- Body of a floor scrubber's squeegee: holds two rubber blades to the floor and leads water and air from between them to a suction hose.
- Datum: its middle, at floor level.
- The scrubbed path is 510 mm wide. The blades must gather water from well beyond it toward the middle.
- Blades are flat strips, 3 mm (front) and 5 mm (rear), held by thin steel straps. They must change with M6 hand screws.
- Hose: 35 mm bore rubber cuff, coming down over the middle and ending 102 mm up.
- It hangs under a flat plate, 93 mm up, on two M8 hand knobs, 75 mm either side and 4 mm ahead. The plate is 4.8 mm thick, and a slot in its middle, 48 mm wide and open to the rear, leaves room for the hose connection.
- Guard rollers on M8 screws, 396 mm either side and 157 mm ahead, seated 78 mm up.
- Worst load: 365 N backward on one roller.
- Dirty water, detergent. 2,000 a year.

Water must run to the middle, so the plan is a crescent with its ends leading. The rear face has a 615 mm radius and the front face 736 mm, gentle enough for flat strips to bend round. It is 820 mm wide, 48 mm deep in the middle and 16 mm at the ends.

At 2,000 a year this suits die-cast aluminium: curved walls, bosses and hose spigot come in one shot. The section is an H, with a 4 mm web, walls of 3.2 to 4 mm and 1 degree of draft. Under the web lies the water channel, which opens into the spigot.

A snag bends the body most at a knob: 365 x 321 mm over a modulus of about 8,000 mm³ gives 15 MPa.

The same snag loads the knobs' bosses. The near one takes 365 x 471 / 150 = 1,146 N at its top, 45 mm above the web. On the web alone, it would bend the 4 mm round its foot to about 250 MPa, and the casting yields at about 160. So ribs, 4 mm thick at the foot, tie each boss to the front and rear walls, from the web up to the walls' top edge at 66 mm. The boss then stands 27 mm free: 1,146 x 27 mm over about 400 mm³ gives 77 MPa.

Bosses rise to 93 mm for the knobs and 78 mm for the rollers. Ten M6 holes, six in front and four behind, hold the straps. Threads are drilled and tapped afterwards, and the casting is powder-coated.

The model, in FreeCAD:

```python
"""Squeegee housing."""

from math import radians, tan
import FreeCAD as App
import Part
from FreeCAD import Vector

UP = Vector(0, 0, 1)
REAR = Vector(1, 0, 0)
FRONT = Vector(-1, 0, 0)
SIDES = (-1, 1)
FRONT_C = -760
FRONT_R = 736
BACK_C = -591
BACK_R = 615
HOUSING_Y = 410
HOUSING_Z = (22, 66)
WEB_Z = 44
KNOB_Z = 57
FRONT_KNOBS = (3.5, 20, 29.5)
BACK_KNOBS = (14, 30)
END_ROLLER, EAR_Z, CARRIER_Z, CARRIER_BOLT = (-157, 396), 78, 93, (-4, 75)


def turned(profile):
    """A profile (r, z) revolved about z."""
    points = [Vector(r, 0, z) for r, z in profile]
    return Part.Face(Part.makePolygon(points + points[:1])).revolve(Vector(), UP, 360)


def wedge(x, y, z, draft=1):
    """A block that narrows from its first z to its second."""
    lean = abs(z[1] - z[0]) * tan(radians(draft))
    sections = []
    for inset, level in ((0, z[0]), (lean, z[1])):
        x0, x1 = x[0] + inset, x[1] - inset
        y0, y1 = y[0] + inset, y[1] - inset
        corners = [(x0, y0), (x1, y0), (x1, y1), (x0, y1), (x0, y0)]
        sections.append(Part.makePolygon([Vector(px, py, level) for px, py in corners]))
    return Part.makeLoft(sections, True, True)


def rounded(corners, z, inset=0):
    """The outline of a polygon with corners (point, radius), drawn in by the inset."""
    arcs = []
    for i, (corner, radius) in enumerate(corners):
        before = (corners[i - 1][0] - corner).normalize()
        after = (corners[(i + 1) % len(corners)][0] - corner).normalize()
        centre = corner + (before + after) * (radius / before.cross(after).Length)
        reach = (centre - corner).dot(before)
        arcs.append(
            [
                centre + (p - centre).normalize() * (radius - inset) + UP * z
                for p in (corner + before * reach, corner, corner + after * reach)
            ]
        )
    edges = []
    for arc, following in zip(arcs, arcs[1:] + arcs[:1]):
        edges.append(Part.Arc(*arc).toShape())
        edges.append(Part.LineSegment(arc[2], following[0]).toShape())
    return Part.Wire(edges)


def seat(point, out, x_dir):
    """A place on a face, with z pointing out of it."""
    return App.Placement(point, App.Rotation(x_dir, Vector(), out, "ZXY"))


def placed(body, places):
    """A copy of the body at each place."""
    copies = []
    for place in places:
        copy = body.copy()
        copy.Placement = place * body.Placement
        copies.append(copy)
    return copies


def holes(d, places, depth):
    """Drills that go down from each place."""
    return placed(Part.makeCylinder(d / 2, depth, Vector(0, 0, -depth)), places)


FRONT_CLAMPS = [
    App.Placement(Vector(FRONT_C, 0, KNOB_Z), App.Rotation(UP, s * a))
    * seat(Vector(FRONT_R, 0, 0), FRONT, UP)
    for a in FRONT_KNOBS
    for s in SIDES
]
BACK_CLAMPS = [
    App.Placement(Vector(BACK_C, 0, KNOB_Z), App.Rotation(UP, s * a))
    * seat(Vector(BACK_R, 0, 0), REAR, UP)
    for a in BACK_KNOBS
    for s in SIDES
]
EAR_HOLES, KNOB_HOLES = (
    [App.Placement(Vector(x, s * y, z), App.Rotation()) for s in SIDES]
    for (x, y), z in ((END_ROLLER, EAR_Z), (CARRIER_BOLT, CARRIER_Z))
)


def crescent(inset, z, draft=1):
    """The housing's plan, so far inside its faces at the first z, and narrowing toward the second."""
    lean = abs(z[1] - z[0]) * tan(radians(draft))
    back = (
        turned([(0, z[0]), (BACK_R - inset, z[0]), (BACK_R - inset - lean, z[1]), (0, z[1])])
        .rotated(Vector(), UP, 180)
        .translated(Vector(BACK_C, 0, 0))
    )
    front = (
        turned([(0, z[0]), (FRONT_R + inset, z[0]), (FRONT_R + inset + lean, z[1]), (0, z[1])])
        .rotated(Vector(), UP, 180)
        .translated(Vector(FRONT_C, 0, 0))
    )
    half = HOUSING_Y - 1.2 * inset
    return back.common(wedge((-200, 40), (-half, half), z, draft)).cut(front)


def make_squeegee_housing():
    low, top = HOUSING_Z

    pad = wedge((-5, 8.3), (-7, 7), (WEB_Z + 3 - KNOB_Z, top + 1 - KNOB_Z)).rotated(
        Vector(), Vector(0, 1, 0), 90
    )
    rib = wedge((-40, 40), (-2, 2), (WEB_Z, top + 1))  # ties a knob's boss to the front and rear walls
    pocket = (
        crescent(4, (top, WEB_Z + 4))
        .cut(placed(pad, FRONT_CLAMPS + BACK_CLAMPS))
        .cut(wedge((-40, 40), (-28, 28), (WEB_Z, top + 1)))
        .cut([rib.translated(Vector(0, s * CARRIER_BOLT[1], 0)) for s in SIDES])
    )
    housing = (
        crescent(0, (top, low))
        .cut(pocket)
        .cut(crescent(4, (low, WEB_Z)))
        .cut(wedge((-19.5, 19.5), (-24, 24), (WEB_Z, top - 4)))
        .fuse(turned([(0, top), (19.5, top), (18.7, 125), (0, 125)]))  # hose spigot
        .cut(turned([(0, top - 4), (15.5, top - 4), (16.2, 125), (0, 125)]))
    )

    tip = Vector(END_ROLLER[0] - 30, END_ROLLER[1] + 10, 0)
    outline = [
        (tip, 11),
        (Vector(-122, 372, 0), 4),
        (Vector(-113, 384, 0), 4),
        (Vector(-133, 407, 0), 4),
    ]
    ear = Part.makeLoft(
        [rounded(outline, top), rounded(outline, top + 5, 5 * tan(radians(2)))], True, True
    ).cut(crescent(4, (top + 6, top - 1)))
    housing = housing.fuse(ear).fuse(ear.mirror(Vector(), Vector(0, 1, 0)))

    carrier_boss = turned([(0, WEB_Z + 2), (8.5, WEB_Z + 2), (7.7, CARRIER_Z), (0, CARRIER_Z)])
    roller_boss = turned([(0, top), (9, top), (8.6, EAR_Z), (0, EAR_Z)])
    for s in SIDES:
        housing = housing.fuse(carrier_boss.translated(Vector(CARRIER_BOLT[0], s * CARRIER_BOLT[1], 0)))
        housing = housing.fuse(roller_boss.translated(Vector(END_ROLLER[0], s * END_ROLLER[1], 0)))

    gate_land = Part.makeBox(BACK_C + BACK_R - 20, 52, 3, Vector(20, -26, top))
    core = turned([(0, 0), (3.25, 0), (2.9, -22), (0, -22)])
    under_core = turned([(0, 0), (4.5, 0), (4, 22), (0, 22)])
    return (
        housing.fuse(gate_land)
        .removeSplitter()
        .cut(placed(core, EAR_HOLES + KNOB_HOLES))
        .cut([under_core.translated(Vector(CARRIER_BOLT[0], s * CARRIER_BOLT[1], WEB_Z)) for s in SIDES])
        .cut(holes(8, EAR_HOLES, 13))
        .cut(holes(8, KNOB_HOLES, 17.5))
        .cut(holes(6.8, KNOB_HOLES, 20))
        .cut(holes(6, FRONT_CLAMPS + BACK_CLAMPS, 10.5))
        .removeSplitter()
    )


result = make_squeegee_housing()
Part.show(result)
```
